Each rear arm tip of a washing drone carries a satellite antenna that needs a cover against rain and spray without weakening its signal. The antenna is 30 mm across at its foot and stands 31 mm above the flat top of a round base, which is the datum. That base is 48 mm in diameter. A ring on it rises 3.5 mm and tapers from 44.1 to 43.2 mm outside, to locate the cover, which is never opened again. The cover sees knocks from handling but no working load. Make 120 a year.

Metal or carbon would block the signal, so the cap is nylon. At 120 a year it is printed in PA12.

It is a plain cone, 48 mm at the foot to match the base and 39 mm at the top, 38 mm high. The inside starts at 44.4 mm and narrows along with the base's ring. That leaves about 0.15 mm a side for adhesive over the full 3.5 mm, and the joint seals as it is bonded.

Walls of about 1.8 mm keep weight off the end of the arm. The ceiling is 5 mm above the antenna, so a dent doesn't reach it. A 4 mm radius rounds the top edge.

The part in CadQuery (millimetres):

```python
"""Antenna cap. The base's flat top, on which it stands, is at z = 2."""

import cadquery as cq

TURRET_TOP = 24
CAP_TOP = 64
CAP_D = (48, 39)


def turned(outer):
    """A revolve of (diameter, position) points: the outside, closed along the axis."""
    points = [(d / 2, h) for d, h in [*outer, (0, outer[-1][1]), (0, outer[0][1])]]
    return cq.Workplane("XZ").polyline(points).close().revolve(360, (0, 0, 0), (0, 1, 0))


def make_antenna_cap():
    top = CAP_TOP - TURRET_TOP
    cap = turned([(CAP_D[0], 2), (CAP_D[1], top)]).faces(">Z").edges().fillet(4)
    return cap.cut(turned([(CAP_D[0] - 3.6, 2), (CAP_D[1] - 3, top - 3.5), (CAP_D[1] - 7, top - 1.8)]))


result = make_antenna_cap()
```
